- Needed: 50,000 a year, one for each rubber suction cup.
- It squeezes the cup's neck onto a metal spigot, so that the joint stays tight and airtight.
- Seat: a groove in 60 Shore A rubber, 13 mm across at the root. From its lower face as datum, it is 2.5 mm high, with 1 mm radii in both root corners.
- Above the groove is a square-edged collar, 20 mm across. The ring has to pass over it, opened by hand.
- With the spigot in place the neck swells to about 13.6 mm. While the spigot's barb passes, it swells to about 15.7 mm for a moment.
- The ring stays in its groove when the cup is changed and in the post.
- Surroundings: dusty air, -20 to 80 °C.

Passing a 20 mm collar and then gripping a 13 mm neck calls for a material that stretches far and comes back. Silicone of 70 Shore A does so, hot or cold, and compression moulding suits so plain a shape.

The bore is 12.7 mm at its narrowest, 0.3 mm under the neck. It grips lightly on the bare cup and is stretched 7% once the spigot is in. Going over the collar stretches it 57%, and the passing barb 24%.

A height of 2 mm leaves 0.5 mm free in the groove, so the ring drops in easily. The bore is a half round of 1 mm radius: it rides over the collar's square edge and nests in the groove's lower corner. The outside is 19.5 mm as moulded, and swells to about the collar's 20 mm when fitted. That makes the band 3.4 mm wide, enough section to squeeze the neck all round.

The part in FreeCAD (millimetres):

```python
"""Strengthening ring."""

import FreeCAD as App
import Part
from FreeCAD import Vector

NECK_D = 13  # under the ring
RING_D = 19.5  # as moulded; stretched on, it swells by about half a millimetre
RING_H = 2
RING_GRIP = 0.3  # the bore is moulded this much under the neck, which the spigot widens further

bore = NECK_D - RING_GRIP
lower, upper = Vector((bore + RING_H) / 2, 0, 0), Vector((bore + RING_H) / 2, 0, RING_H)
outline = Part.makePolygon([lower, Vector(RING_D / 2, 0, 0), Vector(RING_D / 2, 0, RING_H), upper])
inside = Part.Arc(upper, Vector(bore / 2, 0, RING_H / 2), lower).toShape()  # round bore, to ride over the collar
profile = Part.Face(Part.Wire(outline.Edges + [inside]))
ring = profile.revolve(Vector(0, 0, 0), Vector(0, 0, 1), 360)

result = ring
Part.show(result)
```
